Inside the welded pedestal of a crane arm, a 10 mm plate spans 180 between two upright cheeks. On its upper face stand two lugs, 16 thick and 100 long, with inner faces 36 either side of the middle; they hold the pin of the lift cylinder 70 above the plate. The cylinder pushes with 142 kN, at angles from nearly along the plate to square onto it, so the lugs rock and press hardest at their ends. Design the stiffener that goes under the plate at each end of the lugs. One stiffener may have to carry 140 kN, and 150 is free below the plate. The yearly number is 120.

Alone, a 10 mm plate would bend under the ends of the lugs. The force has to reach the cheeks, so each stiffener runs from one to the other, 180 long.

I make it a plain bar of S355, 20 thick and 50 deep, standing on edge under the plate. Each lug brings 70 kN about 46 from a cheek, which is 3.2 kN m if the ends are taken as free to turn. With 100 of the plate working as its flange, the section modulus is 16,700 mm³ and the stress 193 MPa. The bar alone would reach 386, so it must be welded to the plate as well as to both cheeks.

The 20 thickness lets the bar reach under the end of the lug even when the lug is welded a few millimetres out of place. It is a rectangle with no holes, laser cut.

The model, in build123d:

```python
"""Lug backing."""

from math import acos, sin, tan
from build123d import *

CHEEK_Y = 90
BACKING_H = 50
BACKING_T = 20


def corner_arc(before, corner, after, radius):
    """Start, middle and end of the arc that rounds a corner."""
    back, ahead = (before - corner).normalized(), (after - corner).normalized()
    half = acos(back.dot(ahead)) / 2
    return corner + back * (radius / tan(half)), corner + (back + ahead).normalized() * (radius / sin(half) - radius), corner + ahead * (radius / tan(half))


def lines_and_arcs(arcs):
    for (_, _, start), arc in zip(arcs, arcs[1:]):
        if (start - arc[0]).length > 1e-6:
            Line(start, arc[0])
        if (arc[0] - arc[2]).length > 1e-6:
            ThreePointArc(*arc)


def outline(*corners):
    """A face through corners (x, y), or (x, y, radius) where the corner is rounded."""
    points = [Vector(*c[:2]) for c in corners]
    arcs = [corner_arc(points[k - 1], points[k], points[(k + 1) % len(points)], c[2]) if c[2:] and c[2] else [points[k]] * 3 for k, c in enumerate(corners)]
    with BuildSketch() as sketch:
        with BuildLine():
            lines_and_arcs([arcs[-1], *arcs])
        make_face()
    return sketch.sketch


def oblong(x0, x1, y0, y1, r=0):
    return outline((x0, y0, r), (x1, y0, r), (x1, y1, r), (x0, y1, r))


with BuildPart() as plate:
    extrude(oblong(-CHEEK_Y, CHEEK_Y, -BACKING_H, 0), BACKING_T)

result = plate.part
```
